The pan closes a drone's electronics bay from below and ties its four arms together; 300 are made a year. From the pan's centre and underside, eight arm saddles sit on the diagonals at radii of 110 and 164 mm, each on two M4 screws 54 mm apart across the diagonal. Full thrust pulls each diagonal with 800 N. A canopy skirt surrounds the pan, 178 mm from the centre on four sides and leaning in 3 degrees. It is 1.5 mm thick, seals on 2 mm of squeezed foam, and takes M3 screws 15.5 mm up at ±92 mm on each side. Legs of 22 mm pass the corners at (±147, ±142). Foam bulkheads stand on the pan across the diagonals, 173 mm from the centre, and close the bay inside the legs. A circuit board stands on posts at (±46, ±18), and two battery sockets, 15 x 31 mm, sit at (±10, 143), each with M3 screws 21 mm before and behind its centre. A cable grommet fills a 20 mm hole at (-125, 30). Two antennas with M6 studs hang at (±159, -35), and their clips take 2.9 mm tapping screws at (±159, 13) and (±159, 29). Spray and dust come from below.

The 800 N pull is light for a sheet. Across one saddle's 63 mm width, less two screw holes, 1.5 mm gives 800 / (54 x 1.5) = 10 MPa. I use 5052-H32 because it takes a 1.5 mm inside bend and resists the spray.

The floor is an octagon. Four flanges, each 204 mm wide and about 22 mm high, lean in 3 degrees to lie parallel to the skirt, so the foam is squeezed evenly. Their 4.2 mm holes take clinched nuts, since 1.5 mm of sheet is too thin for an M3 thread. Round notches of 17 mm radius let the legs pass at the corners. All flat holes are laser cut with the outline, so the job needs no press tool.

CAD program (FreeCAD, mm):

```python
"""Floor pan."""

import math
import FreeCAD as App
import Part
from FreeCAD import Vector

ARM_Z = 470                       # arm axes above the ground, from which PAN_Z and the canopy's heights count too
ARM_ANGLES = (225, 315, 45, 135)  # front left, front right, rear right, rear left
LEG_TOP = 134                     # the legs meet the arms on a square of twice this
SPLAY, RAKE = 20, 11
SHEET, SHEET_BEND = 1.5, 1.5
PAN_Z, PAN_FLANGE, PAN_SIDE, PAN_NOTCH = 433.5, 22, 102, 17
CLAMP_RADII = (110, 164)
CLAMP_PITCH = 54
CANOPY_Z = 436
CANOPY_HALF = 178
CANOPY_DRAFT = 3
CANOPY_WALL = 1.5
CANOPY_SCREW_Z, CANOPY_SCREW_Y = 449, 92
SEAL_FITTED = 2
BOARD_HOLES = [(x, y) for x in (-46, 46) for y in (-18, 18)]
GROMMET_D = 20
GROMMET_AT = (-125, 30)
INLET_X, INLET_Y, INLET_SCREW = 10, 143, 21
BULLET = (31, 15, 20)
ANTENNA_X = 159
ANTENNA_Y = -35
CLIP_Y = 21
CLEAR = {3: 3.4, 4: 4.5, 5: 5.5}
CLINCH_HOLE = 4.2


def sin(a):
    return math.sin(math.radians(a))


def cos(a):
    return math.cos(math.radians(a))


def tan(a):
    return math.tan(math.radians(a))


SIDES = (-1, 1)
QUARTERS = (0, 90, 180, 270)


def grid(x, y):
    return [(a * x, b * y) for a in SIDES for b in SIDES]


def rod(d, start, way, length):
    return Part.makeCylinder(d / 2, length, start, way)


def octagon(half, corner):
    return [(a * p, b * q) for a, b, p, q in [(1, 1, half, corner), (1, 1, corner, half), (-1, 1, corner, half), (-1, 1, half, corner),
                                              (-1, -1, half, corner), (-1, -1, corner, half), (1, -1, corner, half), (1, -1, half, corner)]]


CLAMP_HOLES = [(r * cos(a) - s * CLAMP_PITCH / 2 * sin(a), r * sin(a) + s * CLAMP_PITCH / 2 * cos(a))
               for a in ARM_ANGLES for r in CLAMP_RADII for s in SIDES]
SKIRT_NORMAL = Vector(cos(CANOPY_DRAFT), 0, sin(CANOPY_DRAFT))


def skirt(z, inside=0):
    """A place on the canopy's +x side, or so far inside it."""
    return Vector(CANOPY_HALF - (z - CANOPY_Z) * tan(CANOPY_DRAFT), 0, z) - SKIRT_NORMAL * inside


FLANGE_IN = CANOPY_WALL + SEAL_FITTED
PAN_CORNER = skirt(CANOPY_SCREW_Z, FLANGE_IN + SHEET / 2)
PAN_MID = PAN_CORNER.x + (PAN_CORNER.z - PAN_Z - SHEET / 2) * tan(CANOPY_DRAFT)   # where the middles of floor and flange cross
PAN_FLAT = PAN_MID - (SHEET_BEND + SHEET / 2) * tan(45 + CANOPY_DRAFT / 2)
CLIP_SCREW = 8
INLET_SCREWS = [(x, INLET_Y + y) for x, y in grid(INLET_X, INLET_SCREW)]


def pan_floor():
    leg = (ARM_Z - PAN_Z) / cos(SPLAY)
    points = [Vector(x, y, 0) for x, y in octagon(PAN_FLAT, PAN_SIDE)]
    floor = Part.Face(Part.makePolygon(points + points[:1])).extrude(Vector(0, 0, SHEET))
    cuts = []
    for places, d in [(grid(LEG_TOP + leg * sin(SPLAY), LEG_TOP + leg * tan(RAKE)), 2 * PAN_NOTCH), (CLAMP_HOLES, CLEAR[4]),
                      (BOARD_HOLES, CLINCH_HOLE), ([GROMMET_AT], GROMMET_D), ([(s * ANTENNA_X, ANTENNA_Y) for s in SIDES], 6.4),
                      ([(s * ANTENNA_X, CLIP_Y + t * CLIP_SCREW) for s, t in grid(1, 1)], CLEAR[3]),
                      (INLET_SCREWS, CLEAR[3])]:
        for x, y in places:
            cuts.append(rod(d, Vector(x, y, -1), Vector(0, 0, 1), SHEET + 2))
    width, height = BULLET[1] + 1, BULLET[0] + 1
    for x in (-INLET_X, INLET_X):
        socket = Part.makeBox(width, height, SHEET + 2, Vector(x - width / 2, INLET_Y - height / 2, -1))
        upright = [e for e in socket.Edges if abs(e.Vertexes[0].Z - e.Vertexes[1].Z) > 1]
        cuts.append(socket.makeFillet(1, upright))  # panel sockets with 8 mm bullets
    return floor.cut(cuts)


def pan_flange():
    """The bend and flange on the +x side, with their clinch holes."""
    def bend(r, a):
        return Vector(PAN_FLAT + r * cos(a), -PAN_SIDE, SHEET + SHEET_BEND + r * sin(a))

    inner, outer = SHEET_BEND, SHEET_BEND + SHEET
    halfway = (CANOPY_DRAFT - 90) / 2
    top = Vector(PAN_MID - PAN_FLANGE * sin(CANOPY_DRAFT), -PAN_SIDE, SHEET / 2 + PAN_FLANGE * cos(CANOPY_DRAFT))
    top_in = top - SKIRT_NORMAL * (SHEET / 2)
    top_out = top + SKIRT_NORMAL * (SHEET / 2)
    section = Part.Wire([
        Part.Arc(bend(inner, -90), bend(inner, halfway), bend(inner, CANOPY_DRAFT)).toShape(),
        Part.LineSegment(bend(inner, CANOPY_DRAFT), top_in).toShape(),
        Part.LineSegment(top_in, top_out).toShape(),
        Part.LineSegment(top_out, bend(outer, CANOPY_DRAFT)).toShape(),
        Part.Arc(bend(outer, CANOPY_DRAFT), bend(outer, halfway), bend(outer, -90)).toShape(),
        Part.LineSegment(bend(outer, -90), bend(inner, -90)).toShape(),
    ])
    side = Part.Face(section).extrude(Vector(0, 2 * PAN_SIDE, 0))
    holes = [rod(CLINCH_HOLE, skirt(CANOPY_SCREW_Z) + Vector(0, s * CANOPY_SCREW_Y, -PAN_Z), SKIRT_NORMAL * -1, 8)
             for s in SIDES]
    return side.cut(holes)


def make_floor_pan():
    side = pan_flange()
    sides = [side.rotated(Vector(0, 0, 0), Vector(0, 0, 1), turn) for turn in QUARTERS]
    return pan_floor().multiFuse(sides).removeSplitter()


result = make_floor_pan()
Part.show(result)
```
